We need the housing for a gas meter's electronics, indoors, IP20, 2,000 a year. Datum: centre of its seat, x to the outlet, z up, mm.

- Seat: two metal blocks, tops at z = 0 beyond x = ±32, M3 threads 8 deep at (±39.5, ±13.5). Between them the deck lies at z = -1.5.
- Socket, fixed beforehand: 13.2 wide, z 15.1 to 28.1, mouth at x = 45.
- Main board under it, also fixed: z 13.5 to 15.1, 31 wide from x = -27 to 31, then a tongue 15.5 wide to x = 40.2.
- Display board 63 x 31 x 1.6, its upper face 6.9 below your outer face; holes for 2.2 screws at (±28.5, ±12.3).
- On it: display 29.2 x 26.2 x 2.5 at x = -9.5, pushed up by foam; switches at x 12 and 22.5, y 8 and -1.5, tips 2.5 across.
- On your face: film 58 x 32 x 0.28 with free-flexing keys; pane 28 x 28 x 1 at x = -8, 24 visible.

Fingers press the face. Stay under 45 high and 50 wide.

Bosses, ribs and recesses on a deep thin shell call for injection moulding. PC-ABS is tough enough for a handled housing. Walls are 2 mm with 1° of draft.

The shell is 85.5 x 38 x 38 mm. Its corners are scalloped, so the four M3 screws stand on a 3 mm foot and are reached from above. Lips hang 1.3 mm below the seat and close the seam to 0.2 mm.

Those lips mean the cover must slide over the socket while raised, then drop. The socket's opening is therefore 15.1 mm high for a 13 mm socket, and a slide in the mould forms it. A gap stays below the socket; IP20 allows it.

Inside, four ribbed bosses hold the display board. Eight ribs with a lead-in centre the display against a 0.3 mm bezel. Outside, film and pane lie in recesses, and a further 0.6 mm hollow lets the film flex over the keys. Four 3.6 mm holes pass the switch tips.

CAD program (FreeCAD, mm):

```python
"""Head cover."""

import math

import FreeCAD as App
import Part
from FreeCAD import Vector

M3_CLEAR = 3.4
END_H = 47
BODY_L = 64
BODY_H = 45.5
HEAD_L, HEAD_W, HEAD_H, HEAD_R, DRAFT = 85.5, 38, 38, 0.8, 1
WALL, ROOM_CORNER_R, ROOM_R = 2, 1.2, 0.5
FOOT_T, FOOT_R, SKIRT_H, PLAY = 3, 2.5, 0.8, 0.2
LIP_T, LIP_H = 1.1, END_H - BODY_H - PLAY
SCALLOP_X, SCALLOP_Y, SCALLOP_R, CORNER_R = 35, 10.3, 4.5, 2
HEAD_SCREW_X, HEAD_SCREW_Y = 39.5, 13.5
HEAD_SCREWS = [(x, y) for x in (-HEAD_SCREW_X, HEAD_SCREW_X) for y in (-HEAD_SCREW_Y, HEAD_SCREW_Y)]
BOSS_X, BOSS_Y, BOSS_D, PILOT_D, PILOT_DEPTH, RIB_T, RIB_L = 28.5, 12.3, 4.6, 1.7, 5.6, 1.1, 5
BOSSES = [(x, y) for x in (-BOSS_X, BOSS_X) for y in (-BOSS_Y, BOSS_Y)]
TOP_Z = END_H + HEAD_H
OVERLAY_L, OVERLAY_W, OVERLAY_R, OVERLAY_T = 58, 32, 3, 0.28  # 0.25 film with its adhesive
VIEW_X, VIEW_W, VIEW_R = -8, 24, 1
PANE_W, PANE_T, PANE_R = 28, 1, 1
TFT_X, TFT_L, TFT_W, TFT_T = VIEW_X - 1.5, 29.2, 26.2, 2.5  # outline
BEZEL_W, BEZEL_H, NEST_PITCH, NEST_L, NEST_LEAD = 30, 0.3, 14, 2, 15
KEYPAD_X, KEYPAD_Y, KEY_PITCH_X, KEY_PITCH_Y = 17.25, 3.25, 10.5, 9.5
KEYS = [(KEYPAD_X + u * KEY_PITCH_X / 2, KEYPAD_Y + v * KEY_PITCH_Y / 2) for v in (1, -1) for u in (-1, 1)]
KEY_PROUD = 0.4
HOLLOW_L, HOLLOW_W, HOLLOW_R, HOLLOW_DEPTH = 19.5, 21.5, 2, 0.6  # the film lies free here, and adds 1.5 N to a key's 1.8
KEY_HOLE = 3.6
KEY_PLAY = 0.05
SWITCH_H = 7
KEY_Z = TOP_Z + KEY_PROUD - OVERLAY_T - KEY_PLAY
BOARD_T = 1.6
POST_H = 15
MAIN_Z = BODY_H + POST_H
SWITCH_Z = KEY_Z - SWITCH_H
BOSS_H = TOP_Z - WALL - SWITCH_Z
JACK_W = 13.2
JACK_H = 13
JACK_PLAY = 0.4
JACK_Z = MAIN_Z + BOARD_T
ROOF_Z = HEAD_H - WALL
DOWN = Vector(0, 0, -1)


def outline(corners, z):
    """Edges of a closed outline with right-angled corners (x, y, radius)."""
    points = [Vector(x, y, z) for x, y, r in corners]
    bends = []
    for i, (x, y, r) in enumerate(corners):
        corner = points[i]
        before = (points[i - 1] - corner).normalize()
        after = (points[(i + 1) % len(points)] - corner).normalize()
        middle = corner + (before + after) * (r * (1 - math.sqrt(0.5)))
        bends.append((corner + before * r, middle, corner + after * r))
    edges = []
    for i, (start, middle, end) in enumerate(bends):
        edges.append(Part.makeLine(bends[i - 1][2], start))
        if corners[i][2] > 0:
            edges.append(Part.Arc(start, middle, end).toShape())
    return edges


def rectangle(length, width, z, x=0, y=0, r=0):
    """Edges of a centred rectangle, with rounded corners if r is given."""
    a, b = length / 2, width / 2
    return outline([(x - a, y - b, r), (x + a, y - b, r), (x + a, y + b, r), (x - a, y + b, r)], z)


def head_plan(inset, corner_r, z):
    """Edges of the scalloped plan, moved in by inset."""
    a, b = HEAD_L / 2 - inset, HEAD_W / 2 - inset
    u, v = SCALLOP_X - inset, SCALLOP_Y - inset
    c, s = corner_r, SCALLOP_R + inset
    return outline([
        (a, -v, c), (a, v, c), (u, v, s),
        (u, b, c), (-u, b, c), (-u, v, s),
        (-a, v, c), (-a, -v, c), (-u, -v, s),
        (-u, -b, c), (u, -b, c), (u, -v, s),
    ], z)


def drafted(bottom, top):
    """Solid between two outlines, with flat sides and conical corners."""
    faces = [Part.Face(Part.Wire(top)), Part.Face(Part.Wire(bottom))]
    for low, high in zip(bottom, top):
        a, b = [v.Point for v in low.Vertexes]
        c, d = [v.Point for v in high.Vertexes]
        if isinstance(low.Curve, Part.Circle):
            faces.append(Part.makeLine(a, c).revolve(low.Curve.Center, low.Curve.Axis, 90))
        else:
            faces.append(Part.Face(Part.makePolygon([a, b, d, c, a])))
    shell = Part.Shell(faces)
    faces = shell.Faces
    # All faces must look outwards
    if shell.Volume < 0:
        for face in faces:
            face.reverse()
    return Part.Solid(Part.Shell(faces))


def head_shape(room=False):
    """The scalloped, drafted head, or the room inside it."""
    inset, corner_r, top_r = (WALL, ROOM_CORNER_R, ROOM_R) if room else (0, CORNER_R, HEAD_R)
    height = HEAD_H - inset
    lean = height * math.tan(math.radians(DRAFT))
    shape = drafted(head_plan(inset, corner_r, 0), head_plan(inset + lean, corner_r - lean, height))
    return shape.makeFillet(top_r, [e for e in shape.Edges if e.CenterOfMass.z > height - 0.01])


def roof_block(length, width, height, taper, x, y=0):
    """Tapered block that hangs from the roof."""
    lean = 2 * height * math.tan(math.radians(taper))
    return Part.makeLoft([
        Part.Wire(rectangle(length, width, ROOF_Z, x, y)),
        Part.Wire(rectangle(length - lean, width - lean, ROOF_Z - height, x, y)),
    ], True, True)


def recess(length, width, r, depth, x=0, y=0):
    """Rounded pocket tool, down from the top of the head."""
    return Part.Face(Part.Wire(rectangle(length, width, HEAD_H, x, y, r))).extrude(DOWN * depth)


def socket_opening():
    """Deeper than the socket by the lip's height, as the cover slides on before it drops."""
    width, height = JACK_W + 2 * JACK_PLAY, JACK_H + LIP_H + 2 * JACK_PLAY
    top_z = JACK_Z + JACK_H + JACK_PLAY - END_H
    return Part.makeBox(HEAD_W, width, height, Vector(SCALLOP_X, -width / 2, top_z - height))


lean = FOOT_T * math.tan(math.radians(DRAFT))
foot = drafted(
    rectangle(HEAD_L, HEAD_W, 0, r=FOOT_R),
    rectangle(HEAD_L - 2 * lean, HEAD_W - 2 * lean, FOOT_T, r=FOOT_R - lean),
)
cover = foot.fuse(head_shape()).removeSplitter()
cover = cover.cut(head_shape(room=True))

added = []
skirt_l = BODY_L - 2 * PLAY
# Skirts between the end blocks
for y in (-HEAD_W / 2, HEAD_W / 2 - WALL):
    added.append(Part.makeBox(skirt_l, WALL, SKIRT_H, Vector(-skirt_l / 2, y, -SKIRT_H)))
# Dust lips behind the seam
for y in (-HEAD_W / 2 + WALL - LIP_T, HEAD_W / 2 - WALL):
    added.append(Part.makeBox(skirt_l, LIP_T, LIP_H, Vector(-skirt_l / 2, y, -LIP_H)))
# Bosses for the display board, ribbed to the side walls
boss_tip_r = BOSS_D / 2 - BOSS_H * math.tan(math.radians(DRAFT))
for x, y in BOSSES:
    added.append(Part.makeCone(BOSS_D / 2, boss_tip_r, BOSS_H, Vector(x, y, ROOF_Z), DOWN))
    rib_y = math.copysign(BOSS_Y + RIB_L / 2, y)
    added.append(roof_block(RIB_T, RIB_L, BOSS_H - RIB_T, DRAFT, x, rib_y))
# The display's rim bears on a bezel, and eight ribs with a lead-in centre it
added.append(roof_block(BEZEL_W, BEZEL_W, BEZEL_H, NEST_LEAD, VIEW_X))
for offset in (-NEST_PITCH / 2, NEST_PITCH / 2):
    added.append(roof_block(TFT_L + 2 * NEST_L, RIB_T, TFT_T, DRAFT, TFT_X, offset))
    added.append(roof_block(RIB_T, TFT_W + 2 * NEST_L, TFT_T, DRAFT, TFT_X + offset))
cover = cover.multiFuse(added).removeSplitter()

removed = []
for x, y in HEAD_SCREWS:
    removed.append(Part.makeCylinder(M3_CLEAR / 2, FOOT_T + 2, Vector(x, y, -1)))
for x, y in BOSSES:
    removed.append(Part.makeCylinder(PILOT_D / 2, PILOT_DEPTH, Vector(x, y, SWITCH_Z - END_H)))
nest = []
for drop in (0, TFT_T):
    play = PLAY + 2 * drop * math.tan(math.radians(NEST_LEAD))
    nest.append(Part.Wire(rectangle(TFT_L + play, TFT_W + play, ROOF_Z - BEZEL_H - drop, TFT_X)))
removed.append(Part.makeLoft(nest, True, True))
# Recesses for overlay, pane and keys; openings for display, switches and socket
removed.append(recess(OVERLAY_L + PLAY, OVERLAY_W + PLAY, OVERLAY_R + PLAY / 2, OVERLAY_T))
removed.append(recess(PANE_W + 2 * PLAY, PANE_W + 2 * PLAY, PANE_R, OVERLAY_T + PANE_T, VIEW_X))
removed.append(recess(HOLLOW_L, HOLLOW_W, HOLLOW_R, OVERLAY_T + HOLLOW_DEPTH, KEYPAD_X, KEYPAD_Y))
removed.append(recess(VIEW_W + 2 * PLAY, VIEW_W + 2 * PLAY, VIEW_R, WALL + BEZEL_H, VIEW_X))
for x, y in KEYS:
    removed.append(Part.makeCylinder(KEY_HOLE / 2, WALL + BEZEL_H, Vector(x, y, HEAD_H), DOWN))
removed.append(socket_opening())
for tool in removed:
    cover = cover.cut(tool)

result = cover.removeSplitter()
Part.show(result)
```
